This board is the fixed half of a writing surface in a sliding desk. Datum: the middle of its front edge, at the writing surface; mm.

- Desk depth 427. Sides: inner faces 1,050 apart, may be cut 6 deep, grain upright.
- Hinges at 457 either side: leaves 40 long, 20 wide, 2 thick; barrel 5, its pin on the datum line.
- A folding leaf's lip turns in underneath, 21 back and 15.5 down.
- Running strips, 20 wide and 8 thick, lie inside the sides' faces; their running face is 22 down.
- Leather, 868 × 140 × 1, lies flush at the front edge.
- Uprights 6 thick at 190.5 and 317.5 either side, from 214 to 400 back; then a 6 mm rear panel.
- Stop blocks underneath, 400 either side, centred 316 back.
- One hinge may push back with 440 N and lift with 175 N.
- 35 to 65 % humidity; 60 a year.

Everything in the desk is located from this board, so it is one edge-glued mahogany panel, 20 thick. Its grain runs from side to side, so it swells from front to back together with the upright-grained sides.

The underside is routed first. The front 22 is thinned to 15, which lets the leaf's lip pass with 0.5 clear. Rebates 6 deep take the running strips, which then stand 2 below the board. Tongues 10 thick and 6 long enter the sides.

From above come the hinge beds, a 1 mm recess for the leather, and housings 3 deep for uprights and rear panel. The upright housings stop 4 short of the uprights' front edges.

A hinge's lift prises at its leaf. With the screws 12 from the pin and the leaf's heel at 20, three screws share 175 × 20 / 8 = 440 N, about 146 N each. Their pilots go 12.5 into the 15 mm edge; their hold is to be tested.

CAD program (FreeCAD, mm):

```python
"""Desk floor."""

import FreeCAD as App
import Part
from FreeCAD import Vector

FIT = 0.2                                                 # glue room in housings and recesses
PLAY, SMALL_PLAY = 1, 0.5                                 # a side: long drawers and desk, gallery drawers
CORNER = 2
HOUSING, HOUSING_STOP, NOTCH = 6, 4, 10                   # housings stop short, behind notched tenons
PLY = 6                                                   # panels in grooves
SHORT_SCREW, MEDIUM_SCREW = (3, 12), (3, 16)
LARGE_SCREW = (4, 35)
WIDTH = 1140
DEPTH = 480
BOARD = 22
INSIDE = WIDTH - 2 * BOARD
FOOT_H = 92
BLOCK_T = 18
BASE_Z = FOOT_H + BLOCK_T
OPENINGS = (186, 157, 137)                                # long drawers, from the floor up
LEVELS = [BASE_Z + BOARD * (i + 1) + sum(OPENINGS[:i]) for i in range(4)]   # faces that drawers and desk run on
BACK_T, BACK_LIP = 12, 6                                  # the back braces the case and weighs against the open desk
BACK_Y = DEPTH - BACK_LIP - BACK_T
FRONT_RAIL_W = 80
BACK_RAIL_W = 50
BETWEEN_RAILS = BACK_Y - FRONT_RAIL_W - BACK_RAIL_W
STOP_X = 400
DRAWER_W = INSIDE - 2 * PLAY
WRITING_Z, TRAVEL = 700, 184
DESK_D = BACK_Y - BOARD - 13                              # 13 clear of the case's back
SIDE_T = 22
SIDE_X = DRAWER_W / 2 - SIDE_T
RUN_DOWN = WRITING_Z - LEVELS[3]
FLOOR_T = 20
FLOOR_TONGUE = 10
FLOOR_LIP = 15
SLIP_L, SLIP_W, SLIP_T = 400, 20, 8                       # the desk runs on these; its sides hang 2 clear of the rail
SLIP_SCREW_PITCH, SLIP_SCREW_SINK = 140, 1.5              # fast in the middle only, so that the floor can shrink
FALL_LIP = RUN_DOWN - PLAY
LINING_W = 868
LINING_ON_FLOOR = 140
LINING_T = 1
DESK_STOP_T = 18
DESK_STOP_SCREW_PITCH = 70
GALLERY_Y, GALLERY_D, THIN, THIN_HOUSING = 214, 186, 6, 3
GALLERY_MID, GALLERY_BACK = GALLERY_Y + GALLERY_D / 2, GALLERY_Y + GALLERY_D
HOUSING_L = GALLERY_D - 2 * HOUSING_STOP
HOLE_W = 121
HOLE_PITCH = HOLE_W + THIN
HINGE_L, LEAF_W, LEAF_T, BARREL_D, HINGE_X = 40, 20, 2, 5, 457   # solid-drawn brass butt hinge 40 x 40 x 2
HINGE_SCREW_X = 12
HINGE_SCREW_PITCH = 14


def pair(x, y):
    """A place and its twin on the other side of the middle."""
    return [(x, y), (-x, y)]


def two_holes(places, pitch):
    return [(x, y + dy) for x, y in places for dy in (pitch / 2, -pitch / 2)]


HINGE_HOLES = [p for i in (-1, 0, 1) for p in pair(HINGE_X + i * HINGE_SCREW_PITCH, HINGE_SCREW_X)]
DESK_STOPS = pair(STOP_X, FRONT_RAIL_W - BOARD + (BETWEEN_RAILS + TRAVEL) / 2)
SLIPS = pair(SIDE_X - SLIP_W / 2, DESK_D - SLIP_L / 2)
DESK_LEAVES = pair(HINGE_X, 0)


def blocks(places, length, width, depth, z=0):
    """Blocks centred on the places; a negative depth goes down."""
    return [
        Part.makeBox(length, width, abs(depth), Vector(x - length / 2, y - width / 2, z + min(depth, 0)))
        for x, y in places
    ]


def round_corners(block):
    upright = [e for e in block.Edges if abs(e.tangentAt(e.FirstParameter).z) > 0.5]
    return block.makeFillet(CORNER, upright)


def recess(places, length, width, depth, z=0):
    """A routed recess, groove or rebate, with room for what goes into it; a negative depth goes down."""
    return [round_corners(b) for b in blocks(places, length + FIT, width + FIT, depth, z)]


def pilot_holes(places, screw, z=0, up=False):
    depth = screw[1] + 0.5
    direction = Vector(0, 0, 1 if up else -1)
    return [Part.makeCylinder(0.7 * screw[0] / 2, depth, Vector(x, y, z), direction) for x, y in places]


# A board with a shouldered tenon at each end
notch_places = pair(SIDE_X + NOTCH, 0) + pair(SIDE_X + NOTCH, DESK_D)
notches = [round_corners(b) for b in blocks(notch_places, 2 * NOTCH, 2 * NOTCH, -FLOOR_T)]
floor = Part.makeBox(2 * (SIDE_X + HOUSING), DESK_D, FLOOR_T, Vector(-SIDE_X - HOUSING, 0, -FLOOR_T))
floor = floor.cut(notches)

# rebates under the tongues
floor = floor.cut(
    blocks(pair(SIDE_X + HOUSING, DESK_D / 2), 2 * HOUSING, DESK_D, FLOOR_T - FLOOR_TONGUE, z=-FLOOR_T)
)

# Fall and slips, from below
floor = floor.cut(recess([(0, 0)], WIDTH, 2 * (FALL_LIP + PLAY), FLOOR_T - FLOOR_LIP, z=-FLOOR_T))
floor = floor.cut(recess(SLIPS, SLIP_W, DEPTH, SLIP_T, z=-RUN_DOWN))

# Lining
floor = floor.cut(recess([(0, 0)], LINING_W, 2 * LINING_ON_FLOOR, -LINING_T))

# Hinges
floor = floor.cut(recess(DESK_LEAVES, HINGE_L, 2 * LEAF_W, -LEAF_T))
floor = floor.cut(recess(DESK_LEAVES, HINGE_L, 2 * BARREL_D, -(BARREL_D / 2 + SMALL_PLAY)))
floor = floor.cut(pilot_holes(HINGE_HOLES, SHORT_SCREW))

# Housings for partitions, so many pitches from the middle, and the groove for the desk's back
partitions = [p for n in (1.5, 2.5) for p in pair(n * HOLE_PITCH, GALLERY_MID)]
floor = floor.cut(recess(partitions, THIN, HOUSING_L, -THIN_HOUSING))
floor = floor.cut(recess([(0, GALLERY_BACK + PLY / 2)], WIDTH, PLY, -THIN_HOUSING))

# Screws of the desk stops and slips, from below
floor = floor.cut(
    pilot_holes(two_holes(DESK_STOPS, DESK_STOP_SCREW_PITCH), LARGE_SCREW, z=-FLOOR_T - DESK_STOP_T, up=True)
)
floor = floor.cut(
    pilot_holes(two_holes(SLIPS, SLIP_SCREW_PITCH), MEDIUM_SCREW, z=-RUN_DOWN + SLIP_SCREW_SINK, up=True)
)

result = floor.removeSplitter()
Part.show(result)
```
